At two lower corners of a CubeSat a bought spring plunger, M3 × 12, pushes the satellite off its neighbour with 1.5 to 4 N. Please design the piece that holds it and completes the rail's end face. Yearly need: four.

Datum is the plunger's axis, with z = 0 at the rail ends and z up into the satellite.

- The rail's inner faces are at x = −3.8 and y = +3.8. The plate that carries the piece can float a few tenths of a millimetre.
- That plate's underside is at z = 6.75. M2 screws come down through it at (5.8, −4.5) and (2, −14), reaching 3.5 mm below it. The plunger's body passes up through a clearance hole.
- A solar cell's edge runs at x = 7 below y = −11, and from (7, −11) to (23, 4). Stay 2 mm clear of it.
- The neighbour expects a face about 6.5 mm square at z = 0. The rail, which is far stiffer than the plate, takes the stacking load.

The piece is a block in the rail's corner with a flange reaching the two screws. The block is 6.7 mm square and 6.75 mm high, so its face is level with the rail ends. It stands 0.6 mm off both rail faces, more than the plate's float, so it never pushes the rail aside.

The M3 thread runs through the full height, so the plunger can be screwed to its exact height. The flange is 4 mm thick, which takes the 3.5 mm of each M2 screw. Its outline steps in between the screws and passes the cell's slanted edge with 2.4 mm to spare.

I mill it from 6061-T6: outline and threads from above, then the pad from below. Hard anodising protects the face that meets a neighbour.

The part in CadQuery (millimetres):

```python
"""Spring foot."""

import cadquery as cq

SIZE = 100
RAIL_W = 8.5
RAIL_T = 1.2
SKIN = SIZE / 2 - RAIL_T  # the rail's inner faces, from the satellite's middle
END = 6.75  # rails stand so far beyond each end plate
FOOT_IN, FOOT_FLANGE, FOOT_BOSS = SIZE / 2 - RAIL_W, 4, 2.5
FOOT_PLAY = 0.6  # to the rail: more than the plate and the foot on it can float
FOOT_SCREWS = [(39.2, 40.5), (43, 31)]  # their flange stands 2.4 clear of the bottom cell's glass
PLUNGER_AT = 45


def foot_screws(hand):
    return [(hand * (x - PLUNGER_AT), y - PLUNGER_AT) for x, y in FOOT_SCREWS]


def foot_blank(hand):
    """The end pad in the rail's angle and the flange that screws it to the bottom plate"""
    near, far = FOOT_IN - PLUNGER_AT, SKIN - FOOT_PLAY - PLUNGER_AT
    middle = (near + far) / 2
    pad = (
        cq.Workplane("XY")
        .center(hand * middle, middle)
        .rect(far - near, far - near)
        .extrude(END)
        .edges("|Z")
        .fillet(1)
    )
    (ax, ay), (bx, by) = foot_screws(hand)
    flange = (
        cq.Workplane("XY")
        .workplane(offset=END - FOOT_FLANGE)
        .polyline([
            (hand * near, 1.5),
            (ax - hand * FOOT_BOSS, ay + 1),
            (ax - hand * FOOT_BOSS, ay - FOOT_BOSS + 0.5),
            (bx - hand * FOOT_BOSS, ay - 5),
            (bx - hand * FOOT_BOSS, by - FOOT_BOSS),
            (bx + hand * FOOT_BOSS, by - FOOT_BOSS),
            (bx + hand * FOOT_BOSS, near - 3),
            (hand * (far - 1), near),
        ])
        .close()
        .extrude(FOOT_FLANGE)
    )
    return (
        pad.union(flange)
        .faces(">Z")
        .workplane(origin=(0, 0, END))
        .pushPoints(foot_screws(hand))
        .hole(2, FOOT_FLANGE)
    )


result = foot_blank(-1).faces(">Z").workplane(origin=(0, 0, END)).hole(3, END)
```
